In a robot vacuum's dust bin, air rises through a pleated filter and leaves forward through the lid. This part carries the filter under the lid and keeps it there when the bin is tipped out. Datum: robot centre and floor; y rearward, z up, mm.

- Lid: ceiling at z 60.2, front wall's inner face at y 66.7. Air port x ±48, z 50.2 to 58.2.
- Lid hooks: inner faces at x ±53.1 at the ceiling, leaning out to ±53.3 at the windows; centred at y 80 and 127, down to z 40.5, each with a window 4.6 wide, z 43.5 to 46.5.
- Foam at ceiling and front wall: 1.5 thick, to be squeezed to 1.
- Filter: 102 × 63.7 × 6, on foam squeezed to 1; ribs in the lid hold its top at z 50.
- Rear limit y 136. Stay above z 39, over the dirt inlet.
- Suction 2,000 Pa across the filter.
- The owner takes it out and rinses it; 200,000 a year.

All air must go through the filter, so the part is a box with a closed rim: 105.6 × 67.3, from z 41.5 to 59.2. That leaves 1 mm for the foam at the ceiling and at the front wall. ABS stands rinsing and is springy enough for the snaps. Walls and floor are 1.5.

The floor has twelve windows of 14 × 26 with 2 mm bars between them. They open about 4,300 mm², 5.6 times the lid's port, so they hardly throttle the air. With 1 mm of foam on the floor, the filter's top comes to z 50. The front wall is notched from z 50.2 upward over the width of the port, so clean air passes over the filter and straight out. The notch's edges lean 4°, because the mould's halves shut on each other there.

Two barbs on each side, 4 wide, snap 0.6 into the lid's hooks. Their undersides are flat, so the tray can't simply be pulled off: the owner pushes the two hooks on one side outward by their tips, which stand 1 mm below the tray. In use the suction helps only a little: 2,000 Pa on 7,100 mm² is 14 N, but 13 N of it acts on the filter and goes into the lid's ribs. About 1 N presses the tray up, so the barbs must hold it against the foam in use too.

The part in CadQuery (millimetres):

```python
"""Filter tray."""

import cadquery as cq

DRAFT = 0.6  # degrees, on every moulded wall
SHUT_DRAFT = 4  # degrees, on the edges of the notch, where the mould's halves shut on each other
SMALL_COVE = 0.8
AIR_PORT = (48, 50.2, 58.8)
BIN_Y = 64.7
BIN_TOP = 60.2
BIN_WALL = 2
WELL_FRONT = 138
SEAL_GAP = 1
TRAY_X, TRAY_Y, TRAY_Z, TRAY_WALL = 52.8, (BIN_Y + BIN_WALL + SEAL_GAP, WELL_FRONT - 3), 41.5, 1.5
HOOKS = (80, 127)
HOOK_X = (TRAY_X + 0.3, TRAY_X + 1.8)
HOOK_Z = 43.5


def tray_plan(inset=0):
    return (
        cq.Sketch()
        .rect(2 * (TRAY_X - inset), TRAY_Y[1] - TRAY_Y[0] - 2 * inset)
        .vertices()
        .fillet(max(2 - inset, 1))
    )


tray_mid = sum(TRAY_Y) / 2
tray_top = BIN_TOP - SEAL_GAP

tray = (
    cq.Workplane("XY", origin=(0, tray_mid, tray_top))
    .placeSketch(tray_plan())
    .extrude(TRAY_Z - tray_top, taper=DRAFT)
)

room = (
    cq.Workplane("XY", origin=(0, tray_mid, BIN_TOP))
    .placeSketch(tray_plan(TRAY_WALL))
    .extrude(TRAY_Z + TRAY_WALL - BIN_TOP, taper=DRAFT)
    .faces("<Z")
    .edges()
    .fillet(SMALL_COVE - 0.1)
)

air_notch = (
    cq.Workplane("XY", origin=(0, (BIN_Y + TRAY_Y[0] + 3) / 2, BIN_TOP))
    .rect(2 * AIR_PORT[0], TRAY_Y[0] + 3 - BIN_Y)
    .extrude(AIR_PORT[1] - BIN_TOP, taper=SHUT_DRAFT)
)

windows = (
    cq.Workplane("XY", origin=(0, tray_mid + 1.5, TRAY_Z))
    .rarray(16, 28, 6, 2)
    .rect(14, 26)
    .extrude(TRAY_WALL)
    .edges("|Z")
    .fillet(2)
)

tray = tray.cut(room).cut(air_notch).cut(windows)

for y in HOOKS:
    barb = (
        cq.Workplane("XZ", origin=(0, y, 0))
        .polyline(
            [
                (TRAY_X - 0.5, HOOK_Z),
                (HOOK_X[0] + 0.8, HOOK_Z),
                (HOOK_X[0] + 0.8, HOOK_Z + 0.5),
                (TRAY_X - 0.5, HOOK_Z + 3.2),
            ]
        )
        .close()
        .extrude(2, both=True)
    )
    tray = tray.union(barb).union(barb.mirror("YZ"))

result = tray
```
